This plate hangs a 65 kg delta robot under a frame and holds its three shoulder brackets true to each other. Take the centre as datum, x out along an arm and y square to it; everything repeats at 120 degrees. Frame bolts are M16 at (210, -305). Each bracket lies below, x 122 to 278 and y -32 to -117, with M10 threads at (140, -47.5), (260, -47.5), (132.5, -97), (267.5, -97) and 8 mm dowels at (160, -47.5), (240, -47.5). A 42 mm square cable window at (242, -199) takes a frame with M4 screws on 28 × 62. A cover tab needs two M5 from below at (192 and 208, -408.4). In the centre a gearbox ring has an 89.86 spigot and four M6 on a 116 circle. Arms swing up through y ±25 outward of x = 185, and each shoulder reacts 143 N m. Lifting eyes are M12. The plate's own earth lead needs one M5 from below at (195, -209.5), beside the first arm only. We need 150 a year.

The plate has to reach three brackets and three frame bolts while leaving the arms' paths open. That gives a 355 mm disc with three lobes, each narrowing from about 300 mm at the disc to a round end 155 mm across, and cut back to y = -32 beside each arm.

It is routed from 6061 plate, bought milled flat. At 150 a year a casting would need a pattern and still need every hole machined. At 25 mm thick, the M16 threads engage over 1.6 diameters, and each carries only 65 × 9.81 / 3 = 213 N of dead weight.

The M10 holes are 11 mm clearance, because the two dowels locate each bracket, not the bolts. The 90 mm opening centres the gearbox ring. Ring, cable frame and cover screws go into blind threads, so those holes don't let water through. The inner corners are rounded at R15 and R20 for the cutter and to spread stress where the lobes join the disc. Two further M16 threads are spare mounts.

CAD program (CadQuery, mm):

```python
"""Base plate, with its top at z = 0 and the first arm along +Y.

Places on the lobes are given with x out along an arm, then turned to each arm's angle;
the spare mounts and the ring bolts are given in the plate's own axes.
"""

from math import atan2, cos, degrees, hypot, radians, sin
import cadquery as cq

ARM_ANGLES = (90, 210, 330)
SHOULDER_R = 200
PITCH = {4: 0.7, 5: 0.8, 6: 1}
CORE = {4: 3.3, 5: 4.2, 6: 5}
CLEAR = {10: 11}
LEAD = 0.5  # lead-in chamfer
PLATE_T, DISC_R, OPENING = 25, 177.5, 90
LOBE_R, LOBE_LENGTH, FLANK_ANGLE = 77.5, 355, 35
CORNER_R, ROOT_R = 20, 15
MOUNT_HOLE = (210, -305)  # M16, to the frame
SPARE_MOUNTS = [(-340, 245), (340, 245)]  # M16
EYE_HOLE = (90, -47.5)  # M12, for lifting eyes
ENTRY_AT = (242, -199)
WINDOW, WINDOW_R = 42, 7  # under each entry frame
ENTRY_SCREWS = (28, 62)
EARTH_AT = (195, -209.5)
BRACKET_FRONT = 32
BRACKET_BOLTS = [(-60, 47.5), (60, 47.5), (-67.5, 97), (67.5, 97)]
BRACKET_DOWELS = [(-40, 47.5), (40, 47.5)]
DOWEL_D = 8
RING_PCD = 116
RING_ANGLE = 15
COVER_HALF = 77
COVER_WALL = 2
NOSE_ANGLES = (14, 28, 41, 53, 64, 73, 79, 83)
COVER_TIP = LOBE_LENGTH + COVER_HALF * sin(radians(NOSE_ANGLES[-1]))
TAB_SCREWS = (16, 17)
CLINCH_H = 4


def polar(r, angle):
    return r * cos(radians(angle)), r * sin(radians(angle))


def circle_of(pcd, count, first=0):
    return [polar(pcd / 2, first + 360 * k / count) for k in range(count)]


def on_lobes(points):
    """The same points on each of the three lobes."""
    return [polar(hypot(x, y), degrees(atan2(y, x)) + a) for a in ARM_ANGLES for x, y in points]


def grid(size):
    return [(i * size[0] / 2, j * size[1] / 2) for i in (-1, 1) for j in (-1, 1)]


def core_depth(size, depth):
    return depth + 3 * PITCH[size]


def tapped(part, places, size, depth):
    """Blind threads, and the tap drill's holes under them."""
    part = part.pushPoints(places).hole(size, depth)
    return part.pushPoints(places).hole(CORE[size], core_depth(size, depth))


def plate_blank():
    normal = polar(1, 180 + FLANK_ANGLE)
    reach = SHOULDER_R * normal[0] - LOBE_LENGTH * normal[1] + LOBE_R
    tangent = (SHOULDER_R + LOBE_R * normal[0], -LOBE_LENGTH + LOBE_R * normal[1])
    lobe = (
        cq.Workplane("XY")
        .moveTo(*tangent)
        .lineTo(reach * normal[0], reach * normal[1])
        .lineTo(0, -BRACKET_FRONT)
        .lineTo(SHOULDER_R + LOBE_R, -BRACKET_FRONT)
        .lineTo(SHOULDER_R + LOBE_R, -LOBE_LENGTH)
        .threePointArc((SHOULDER_R, -LOBE_LENGTH - LOBE_R), tangent)
        .close()
        .extrude(-PLATE_T)
        .edges("|Z").edges(">Y").edges(">X")
        .fillet(CORNER_R)
    )
    blank = cq.Workplane("XY").circle(DISC_R).extrude(-PLATE_T)
    for angle in ARM_ANGLES:
        blank = blank.union(lobe.rotate((0, 0, 0), (0, 0, 1), angle))

    def on_disc(edge):
        return abs(hypot(edge.Center().x, edge.Center().y) - DISC_R) < 1e-3

    def phase(edge):
        return (degrees(atan2(edge.Center().y, edge.Center().x)) - ARM_ANGLES[0] + 60) % 120 - 60

    blank = blank.edges("|Z").filter(lambda e: on_disc(e) and phase(e) < -10).fillet(CORNER_R)
    return blank.edges("|Z").filter(lambda e: on_disc(e) and phase(e) > 10).fillet(ROOT_R)


PLATE_BOLTS = on_lobes([(SHOULDER_R + x, -z) for x, z in BRACKET_BOLTS])
PLATE_DOWELS = on_lobes([(SHOULDER_R + x, -z) for x, z in BRACKET_DOWELS])
PLATE_MOUNTS = on_lobes([MOUNT_HOLE]) + SPARE_MOUNTS
PLATE_EYES = on_lobes([EYE_HOLE])
PLATE_ENTRY = on_lobes([(ENTRY_AT[0] + x, ENTRY_AT[1] + y) for x, y in grid(ENTRY_SCREWS)])
TAB_FACE = COVER_TIP - COVER_WALL - CLINCH_H
PLATE_TABS = on_lobes([(SHOULDER_R + s * TAB_SCREWS[0] / 2, TAB_SCREWS[1] - TAB_FACE) for s in (-1, 1)])
PLATE_EARTH = on_lobes([EARTH_AT])[0]
RING_BOLTS = circle_of(RING_PCD, 4, RING_ANGLE)
SMALL_DEPTH, RING_BOLT_DEPTH = 10, 16  # threads in the plate

plate = plate_blank().pushPoints([(0, 0)]).cskHole(OPENING, OPENING + 2 * LEAD, 90)

window = (
    cq.Workplane("XY")
    .center(*ENTRY_AT)
    .rect(WINDOW, WINDOW)
    .extrude(-PLATE_T)
    .edges("|Z")
    .fillet(WINDOW_R)
)
for angle in ARM_ANGLES:
    plate = plate.cut(window.rotate((0, 0, 0), (0, 0, 1), angle))

for places, d in ((PLATE_BOLTS, CLEAR[10]), (PLATE_DOWELS, DOWEL_D), (PLATE_MOUNTS, 16), (PLATE_EYES, 12)):
    plate = plate.pushPoints(places).hole(d)

plate = tapped(plate, RING_BOLTS, 6, RING_BOLT_DEPTH)
plate = tapped(plate, PLATE_ENTRY, 4, SMALL_DEPTH)

# The tab and earth threads go up from the underside
underside = cq.Workplane("XY", origin=(0, 0, -PLATE_T)).pushPoints([*PLATE_TABS, PLATE_EARTH])
for d, depth in ((5, SMALL_DEPTH), (CORE[5], core_depth(5, SMALL_DEPTH))):
    plate = plate.cut(underside.circle(d / 2).extrude(depth, combine=False))

result = plate
```
